This piece closes the rotor of a camera gimbal motor and carries the camera's arm. Heights in mm from its outer face.

- Arm: four M3 screws on a 25 circle, entering 4.
- Shaft: 16.54 seat up to height 4, with an 18.4 flange, 0.8 thick, at the outer face. The flange must lie below that face.
- Steel rotor ring: 63 outside, 61 inside, standing at height 4; its 61 bore is 2.4 deep, and above that, round the magnets, it is 57 inside.
- Fourteen magnets, 8 wide and 2 thick, backs on a 56.9 circle, start at height 6.4. They need even spacing.
- Fixed parts to clear: a hub 25 across from 4.7 up; coils from 3.7 up, between 29 and 49 across; a core 52 across from 6.2 up.
- Loads: 15.2 N acting 50 in front of the face, in any direction, and 0.25 N m about the axis.
- Run-out 0.1 at most; as light as possible; up to 86 °C.

Yearly need: 3,000.

Run-out decides the process: rim, ring spigot and shaft bore are turned in one chucking from 6061 bar, and the pockets are milled.

The bore is 16.5 mm, 0.02 to 0.04 under the shaft, so it stays tight when the aluminium warms. A recess 0.9 mm deep sinks the flange by 0.1, and the arm bears on the cap alone.

Coils dip 0.3 mm below the cap's 4 mm height, so it needs a pocket. I take that down to a 1 mm floor, which also saves about 15 g. Four 6 mm ribs tie the arm's threads to the hub round the shaft, and a 1.5 mm bevel drops their ends away from the coils. The threads run through the full 4 mm.

The spigot is 61.03 mm, a press fit in the ring. Above it stands a comb with fourteen seats, 1 mm deep and 8.1 mm wide, that space the magnets and key them against torque.

The model, in build123d:

```python
"""Rotor cap."""

import math
from build123d import *

MOTOR_D = 63
CAP_TOP = 4  # rim of the rotor cap
CAP_CHAMFER = 0.8
EDGE = 0.15  # broken edges at the seams
LEAD_IN = 0.3  # chamfer of every seat and spigot
MOUNT_THREAD = 3
CAP_CIRCLE = 25
RIB_W = 6  # ribs that carry the threads
FLOOR = 1  # under the cap's pocket
SHAFT_Z = 0.1  # sunk, so that the gimbal's arm bears on the cap alone
SHAFT_FLANGE_D, SHAFT_FLANGE_T = 18.4, 0.8  # the cap hangs on it
FLANGE_TOP = SHAFT_Z + SHAFT_FLANGE_T
CAP_BORE = 16.5
STATOR_D = 52
STACK_Z = 6.4
POLES = 14
AIR_GAP = 0.5
MAGNET_W = 8
MAGNET_T = 2
RING_BORE = STATOR_D + 2 * (AIR_GAP + MAGNET_T)
RING_SEAT = 61  # the ring is thinner beyond the magnets, at both ends
SPIGOT_D = RING_SEAT + 0.03  # press fit; the ring's coat adds as much again
SPIGOT_TOP = STACK_Z - 0.2
COMB_D = RING_BORE - 0.2  # the comb's teeth space the magnets and key them to the cap
COMB_TOP = STACK_Z + 1
COMB_GAP = MAGNET_W + 0.1
CAP_INSIDE = 55
CAP_BEVEL_D, CAP_BEVEL = 28.6, 1.5  # the ribs' ends fall away under the coils
CAP_HUB_D = 21
CAP_POCKET_R = 3.5
CAP_RECESS_D = SHAFT_FLANGE_D + 0.1


def polar(radius, angle, z=0):
    return Vector(radius * math.cos(math.radians(angle)), radius * math.sin(math.radians(angle)), z)


CAP_HOLES = [polar(CAP_CIRCLE / 2, 90 * k) for k in range(4)]
CAP_SECTION = [
    (CAP_RECESS_D, 0), (MOTOR_D - 2 * CAP_CHAMFER, 0), (MOTOR_D, CAP_CHAMFER), (MOTOR_D, CAP_TOP - EDGE), (MOTOR_D - 2 * EDGE, CAP_TOP),
    (SPIGOT_D, CAP_TOP), (SPIGOT_D, SPIGOT_TOP - LEAD_IN), (SPIGOT_D - 2 * LEAD_IN, SPIGOT_TOP), (COMB_D, SPIGOT_TOP), (COMB_D, COMB_TOP),
    (CAP_INSIDE, COMB_TOP), (CAP_INSIDE, CAP_TOP), (CAP_BORE, CAP_TOP), (CAP_BORE, FLANGE_TOP + LEAD_IN),
    (CAP_BORE + 2 * LEAD_IN, FLANGE_TOP), (CAP_RECESS_D, FLANGE_TOP)]


def half_section(points):
    with BuildSketch(Plane.XZ) as section:
        Polygon(*[(d / 2, z) for d, z in points], align=None)
    return section.sketch


def sharp_corners(sketch):
    """The vertices at which the outline has a kink."""
    ends = [(edge @ t, edge % t) for edge in sketch.edges() for t in (0, 1)]
    ways = lambda vertex: [way for at, way in ends if (at - Vector(vertex)).length < 0.001]
    return [v for v in sketch.vertices() if Vector.cross(*ways(v)).length > 0.01]


def star_pocket(inside_d, hub_d, holes, corner):
    """The room between a hub and a rim, less a rib from the hub to each threaded hole."""
    with BuildSketch() as pocket:
        Circle(inside_d / 2)
        Circle(hub_d / 2, mode=Mode.SUBTRACT)
        for hole in holes:
            SlotCenterPoint(hole * 0.5, hole, RIB_W, mode=Mode.SUBTRACT)
        fillet(sharp_corners(pocket), corner)
    return pocket.sketch


def cap_pocket():
    return star_pocket(CAP_INSIDE, CAP_HUB_D, CAP_HOLES, CAP_POCKET_R)


with BuildPart() as cap:
    revolve(half_section(CAP_SECTION), Axis.Z)
    with BuildSketch(Plane.XY.offset(FLOOR)):  # room for the coils
        add(cap_pocket())
    extrude(amount=CAP_TOP - FLOOR, mode=Mode.SUBTRACT)
    revolve(half_section([(CAP_BEVEL_D, CAP_TOP), (CAP_BEVEL_D + 2 * CAP_BEVEL, CAP_TOP - CAP_BEVEL), (CAP_BEVEL_D + 2 * CAP_BEVEL, CAP_TOP)]), Axis.Z, mode=Mode.SUBTRACT)
    with BuildSketch(Plane.XY.offset(STACK_Z)):  # a seat in the comb for each magnet
        with PolarLocations(CAP_INSIDE / 2, POLES):
            Rectangle(MAGNET_T, COMB_GAP)
    extrude(amount=COMB_TOP - STACK_Z, mode=Mode.SUBTRACT)
    with Locations(CAP_HOLES):
        Hole(MOUNT_THREAD / 2)

result = cap.part
```
